Two battery packs of a camera drone, each 91 × 206 × 61 mm and 2.46 kg, need a carrier that lifts out with them removed, through a round opening 296 mm across, to reach the electronics below; 200 are needed a year. Measured from the aircraft's centre, with y to the rear, the packs lie lengthwise at x = ±57.5, each held by two 20 mm wide straps at y = ±55, and the carrier stands on four M3 threaded posts at x = ±30, y = ±114. It also holds an 8 mm antenna post with an M3 thread in its foot at x = 0, y = -126, and must survive a 3 g landing.

Everything sits on one level, so a flat plate does the job: 2 mm 6061-T6, laser-cut and anodised, with no bends.

Its sides end flush with the packs at x = ±103. Tongues at front and rear reach the posts and the antenna. The farthest corner, once rounded, lies 138 mm from the centre, so the plate passes the 148 mm radius of the opening.

Each strap goes down through a 3 × 22 mm slot between the packs and returns round the plate's outer edge, so four slots are enough.

Six windows of 64 × 42 mm save about 85 g. They leave 78 mm of plate across the middle. At 3 g the packs weigh 145 N, which bends that section with 4.5 N m: 87 MPa, even if the packs add no stiffness.

The part in CadQuery (millimetres):

```python
"""Battery tray."""

import cadquery as cq


def corners(x, y):
    return [(x, y), (-x, y), (-x, -y), (x, -y)]


def both_sides(half):
    """An outline that is symmetric about x = 0, from its right half."""
    return half + [(-x, y) for x, y in reversed(half)]


PLATE_T = 2
STANDOFFS = corners(30, 114)
BATTERY, BATTERY_X = (91, 206, 61), 57.5
BELT_W = 20
BELT_Y = 55
MAST_Y = -126

edge, end = BATTERY_X + BATTERY[0] / 2, BATTERY[1] / 2 - 8
strap_slot = cq.Sketch().rect(3, BELT_W + 2).vertices().fillet(1)
window = cq.Sketch().rect(64, 42).vertices().fillet(8)

tray = (
    cq.Workplane("XY")
    .polyline(both_sides([(37, 120), (42, end), (edge, end), (edge, -end), (42, -end), (37, -118), (10, -135)]))
    .close()
    .extrude(PLATE_T)
    .edges("|Z")
    .fillet(5)
    .pushPoints(corners(BATTERY_X - BATTERY[0] / 2 - 1.5, BELT_Y))
    .placeSketch(strap_slot)  # slots for the straps
    .cutBlind(PLATE_T)
    .rarray(2 * BATTERY_X, BELT_Y, 2, 3)
    .placeSketch(window)
    .cutBlind(PLATE_T)
    .pushPoints([*STANDOFFS, (0, MAST_Y)])
    .circle(1.7)
    .cutBlind(PLATE_T)
)

result = tray
```
